Two upright plates carry the steered drive unit at the rear of a forklift. x is measured back from the load axle, heights from the floor, y from the middle.

- The drive unit hangs from a level plate with its underside at height 470. On each side it takes four M12 screws at x = 1,040, 1,165, 1,290 and 1,415, and one 10 mm dowel at x = 1,228, all at y = ±244.5. It must lift off upward.
- Its wheel swings in a round opening of 228 mm radius about x = 1,235, y = 0. Stay outside it.
- Load: 25 kN up from the wheel and 8 kN level, shared by both plates. The wheel steers 90° to either side, so the 8 kN acts fore and aft or sideways.
- Welded to a base plate, 30 mm thick with its top at 105, and to a wall at x = 1,000. For a tab, the base plate has a slot on each side, 82 mm long about x = 1,080 and from y = ±231 to ±269.
- A scanner's beam needs the space behind x = 1,400 free up to height 165.
- The rear cover, inner face at x = 1,492, takes M6 screws at heights 250 and 400.
- 300 a year.

The drive unit's screws enter from above, so the threads sit in the plate's top edge. That sets the thickness: 25 mm leaves 6.5 mm of steel on each side of an M12 thread. Centred on y = 244.5, the inner face lies at 232, 4 mm outside the wheel's opening. The load itself is small for such a section: even 8 kN sideways at the top, 365 mm above the base plate, bends the two webs, 400 mm long at their foot, at no more than 35 N/mm2.

The outline is laser-cut from S355. It rises from 105 to 470 mm and runs back to the cover. Its lower rear corner is cut away behind x = 1,400 up to 170 mm, for the scanner's beam. A tab 80 mm long and 15 mm deep enters the base plate and places the web for welding.

Welding moves the two webs, so all holes are made afterwards, from one jig lying across both. The M12 threads are 24 mm deep. The dowel's hole is reamed 0.03 mm under size for a press fit. The rear edge has the two M6 threads.

The part in CadQuery (millimetres):

```python
"""Drive web. Its holes are drilled after welding, from one jig that lies across both webs.

Drawn flat: x runs back from the load axle, y is the height above the floor, and z runs through the thickness from one face.
"""

import math
import cadquery as cq

BACK = (1, 0, 0)
FAR = (0, 1, 0)
PLATE = 20
BASE_Z, BASE_T = 75, 30
FLOOR_Z = BASE_Z + BASE_T
TAIL_X = 1500
BAY_WALL_X = 980
TAB_L = 80
TAB_H = 15
WEB_TAB_X = 1080
DOWEL_FIT = 0.03
WEB_T = 25
DRIVE_PLATE_Z = 470
DRIVE_SCREW_XS, DRIVE_DOWEL_X = (1040, 1165, 1290, 1415), 1228
REAR_T = 2
REAR_FACE = TAIL_X - 6
REAR_SCREW_ZS = (250, 400, 1150)
THREADS = {3: (0.5, 3.4, 5.5, 2.5), 4: (0.7, 4.5, 7, 3), 5: (0.8, 5.5, 8.5, 4), 6: (1, 6.6, 10, 5), 8: (1.25, 9, 13, 6), 10: (1.5, 11, 16, 8), 12: (1.75, 13.5, 18, 10), 16: (2, 17.5, 24, 14), 20: (2.5, 22, 30, 17)}


def tan(degrees):
    return math.tan(math.radians(degrees))


def aim(at, way):
    """A place at a point, with its z axis along way."""
    return cq.Location(cq.Plane(origin=at, normal=way))


def turned(*corners):
    """A round piece about z, from half its section (radius, z)."""
    return cq.Workplane("XZ").polyline(corners).close().revolve(360, (0, 0, 0), (0, 1, 0)).val()


def tapped(d, depth):
    """A blind tapped hole under z = 0: the thread, its core hole and the drill's point."""
    pitch = THREADS[d][0]
    core = round(d - pitch, 1) / 2
    return turned((0, 0), (d / 2, 0), (d / 2, -depth), (core, -depth), (core, -depth - 3 * pitch), (0, -depth - 3 * pitch - core / tan(59)))


def reamed(d, depth):
    """A blind dowel hole under z = 0, with the drill's point."""
    return turned((0, 0), (d / 2, 0), (d / 2, -depth), (0, -depth - d / 2 / tan(59)))


tail = REAR_FACE - REAR_T
plate = (
    cq.Workplane("XY")
    .polyline([
        (BAY_WALL_X + PLATE, FLOOR_Z),
        (WEB_TAB_X - TAB_L / 2, FLOOR_Z),
        (WEB_TAB_X - TAB_L / 2, FLOOR_Z - TAB_H),
        (WEB_TAB_X + TAB_L / 2, FLOOR_Z - TAB_H),
        (WEB_TAB_X + TAB_L / 2, FLOOR_Z),
        (1400, FLOOR_Z),
        (1400, 170),
        (tail, 210),
        (tail, 440),
        (1455, DRIVE_PLATE_Z),
        (BAY_WALL_X + PLATE, DRIVE_PLATE_Z),
    ])
    .close()
    .extrude(WEB_T)
    .edges("|Z")
    .edges(cq.selectors.NearestToPointSelector((1400, 170, WEB_T / 2)))
    .fillet(10)
)

for x in DRIVE_SCREW_XS:
    plate = plate.cut(tapped(12, 24).moved(aim((x, DRIVE_PLATE_Z, WEB_T / 2), FAR)))
plate = plate.cut(reamed(10 - DOWEL_FIT, 22).moved(aim((DRIVE_DOWEL_X, DRIVE_PLATE_Z, WEB_T / 2), FAR)))
for z in REAR_SCREW_ZS[:2]:
    plate = plate.cut(tapped(6, 17).moved(aim((tail, z, WEB_T / 2), BACK)))

result = plate
```
